This shaft drives the roll axis of a painting robot's wrist. Datum: the wrist housing's rear face.

- Mating gear: 104 teeth, module 1.5, 91.5 mm to the side, 127 to 144 mm ahead of the datum. It takes 115 N m steadily and 280 at peak. Backlash 0.12 mm.
- Needle bearing, 22 mm bore, 96 to 112 mm ahead.
- Ball bearing 6203, 17 mm bore, 0 to 12 mm ahead; it must locate the shaft.
- Behind the datum a sleeve slides on, with an internal involute spline: module 0.5, 30 teeth, 25 degrees, from 7.5 to 37.5 mm back.
- The shaft goes in from the rear. Its front pocket is 32 mm wide and ends 141 mm ahead.
- Fitters need a way to pull it out again.
- 400 a year.

The centre distance gives 18 teeth: 1.5 x (104 + 18) / 2 = 91.5. At peak the teeth carry 280 / 0.078 = 3.6 kN. On 12 mm of face that is about 650 MPa at the root, so the pinion is 42CrMo4 with hardened teeth, hobbed in one piece with its shaft.

The teeth are 30 mm over the tips and pass the 32 mm pocket. Their front ends have a 1 mm chamfer, because they slide into mesh unseen. The shaft is 171 mm long and steps down toward the rear, so both bearings go on from that end: a ground 22 mm journal against a shoulder, then a 17 mm one with a circlip groove that fixes the ball bearing.

The spline is 20 mm long, 16 over the tips, with an 8 mm relief where the hob runs out. An M6 thread in the rear end takes a screw for drawing the pinion out.

CAD program (FreeCAD, mm):

```python
"""Roll pinion. z runs to the rear along its axis, and the wrist housing's rear face is at z = 220."""

import math
import FreeCAD as App
import Part
from FreeCAD import Vector

FOREARM = 1400
PLAY = 0.02
TOOTH_LEAD = 1  # chamfer on the ends of teeth that slide into mesh
FORE_END = 1180
WRIST_MODULE = 1.5
WRIST_PINION = 18
WRIST_FACE = 12
WRIST_BACKLASH = 0.12  # as hobbed: hardening, run-out and the centres may take 0.16 of depth before a mesh closes
ROLL_Z, ROLL_SEAT = 81, 108
SPLINE_MODULE, SPLINE_TEETH, SPLINE_PRESSURE = 0.5, 30, 25  # involute, 16 over the tips, a sliding fit
SPLINE_LENGTH, SPLINE_RUNOUT = 20, 8
JOURNAL = 17
PINION_BEARING_W = 12
NEEDLE_BORE = 22
NEEDLE_W = 16
HOUSING_REAR = FOREARM - FORE_END


def polar(r, angle):
    return Vector(r * math.cos(math.radians(angle)), r * math.sin(math.radians(angle)), 0)


def tooth_angle(module, teeth, r, backlash, pressure=20):
    """Half the angle, in radians, that an involute tooth fills at radius r."""
    pitch, pressure = module * teeth / 2, math.radians(pressure)
    roll = math.acos(min(pitch * math.cos(pressure) / r, 1))
    thickness = (math.pi * module - backlash) / 2
    return thickness / (2 * pitch) + math.tan(pressure) - pressure - math.tan(roll) + roll


def tip_radius(module, teeth):
    return module * (teeth / 2 + 1)


def spur_teeth(module, teeth, backlash, pressure=20, radii=None):
    """A spur gear's outline with a tooth on +x. radii: root and tip, if the teeth are not of full depth."""
    root, tip = radii or (module * (teeth / 2 - 1.25), tip_radius(module, teeth))
    start = max(root, module * teeth / 2 * math.cos(math.radians(pressure)))
    flank = [(r, math.degrees(tooth_angle(module, teeth, r, backlash, pressure))) for r in (start, (3 * start + 2 * tip) / 5, tip)]
    step = 360 / teeth
    foot = flank[0][1]
    curves = []
    for k in range(teeth):
        a = k * step
        rising = [polar(r, a - half) for r, half in flank]
        falling = [polar(r, a + half) for r, half in reversed(flank)]
        if start > root:
            curves.append(Part.LineSegment(polar(root, a - foot), rising[0]))
        curves.append(Part.Arc(*rising))
        curves.append(Part.Arc(rising[-1], polar(tip, a), falling[0]))
        curves.append(Part.Arc(*falling))
        if start > root:
            curves.append(Part.LineSegment(falling[-1], polar(root, a + foot)))
        curves.append(Part.LineSegment(polar(root, a + foot), polar(root, a + step - foot)))
    return Part.Wire([c.toShape() for c in curves])


def tooth_gaps(outline, r, z, width):
    """A ring of radius r around a gear's outline, which takes the tooth gaps out of a blank."""
    gear = Part.Face(outline).extrude(Vector(0, 0, width))
    gear.translate(Vector(0, 0, z))
    return Part.makeCylinder(r, width, Vector(0, 0, z)).cut(gear)


JOURNAL_R, NEEDLE_JOURNAL, JOURNAL_END = JOURNAL / 2 + 0.005, NEEDLE_BORE / 2 + 0.01, HOUSING_REAR + 3  # m5 and n5
PINION_NECK, PINION_SHANK, PINION_END = 11.6, 10.5, JOURNAL_END + SPLINE_RUNOUT + SPLINE_LENGTH
CLIP_R, CLIP_W = 16.2 / 2, 1.1  # DIN 471 for 17 mm
SPLINE_R = tip_radius(SPLINE_MODULE, SPLINE_TEETH)
RELIEF_R, RELIEF_END = SPLINE_R - 1.2, JOURNAL_END + SPLINE_RUNOUT  # where the hob runs out
DRAW_D, DRAW_CORE, DRAW_DEPTH, DRAW_PITCH = 6, 5, 12, 1  # a screw in it draws the shaft into its ball bearing, or the pinion out of the housing

tip = tip_radius(WRIST_MODULE, WRIST_PINION)
front, back = ROLL_Z - 1, ROLL_Z + WRIST_FACE + 1
shoulder = HOUSING_REAR - PINION_BEARING_W
core_end = PINION_END - DRAW_DEPTH - 3 * DRAW_PITCH

# turned profile of (r, z), with room for the tooth tips
profile = [
    (0, front),
    (tip - TOOTH_LEAD, front),
    (tip + 1, front + TOOTH_LEAD + 1),
    (tip + 1, back),
    (PINION_NECK, back),
    (PINION_NECK, ROLL_SEAT),
    (NEEDLE_JOURNAL, ROLL_SEAT),
    (NEEDLE_JOURNAL, ROLL_SEAT + NEEDLE_W),
    (PINION_SHANK, ROLL_SEAT + NEEDLE_W + 1),
    (PINION_SHANK, shoulder),
    (JOURNAL_R, shoulder),
    # clip groove
    (JOURNAL_R, HOUSING_REAR),
    (CLIP_R, HOUSING_REAR),
    (CLIP_R, HOUSING_REAR + CLIP_W),
    (JOURNAL_R, HOUSING_REAR + CLIP_W),
    (JOURNAL_R, JOURNAL_END - 0.3),
    (JOURNAL_R - 0.3, JOURNAL_END),
    # spline and its relief
    (RELIEF_R, JOURNAL_END),
    (RELIEF_R, RELIEF_END),
    (SPLINE_R, RELIEF_END),
    (SPLINE_R, PINION_END - TOOTH_LEAD),
    (SPLINE_R - TOOTH_LEAD, PINION_END),
    # tapped draw hole
    (DRAW_D / 2, PINION_END),
    (DRAW_D / 2, PINION_END - DRAW_DEPTH),
    (DRAW_CORE / 2, PINION_END - DRAW_DEPTH),
    (DRAW_CORE / 2, core_end),
    (0, core_end - 0.3 * DRAW_CORE),
]

# drawn on YZ, so that the seam of the turned faces falls in a gap of both sets of teeth
points = [Vector(0, r, z) for r, z in profile]
pinion = Part.Face(Part.makePolygon(points + points[:1])).revolve(Vector(0, 0, 0), Vector(0, 0, 1), 360)

wrist_outline = spur_teeth(WRIST_MODULE, WRIST_PINION, WRIST_BACKLASH)
pinion = pinion.cut(tooth_gaps(wrist_outline, tip + 2, front, WRIST_FACE + 2))

spline_outline = spur_teeth(SPLINE_MODULE, SPLINE_TEETH, 2 * PLAY, SPLINE_PRESSURE, (SPLINE_R - 2.25 * SPLINE_MODULE, SPLINE_R + 0.1))
pinion = pinion.cut(tooth_gaps(spline_outline, JOURNAL, RELIEF_END, SPLINE_LENGTH))

result = pinion
Part.show(result)
```
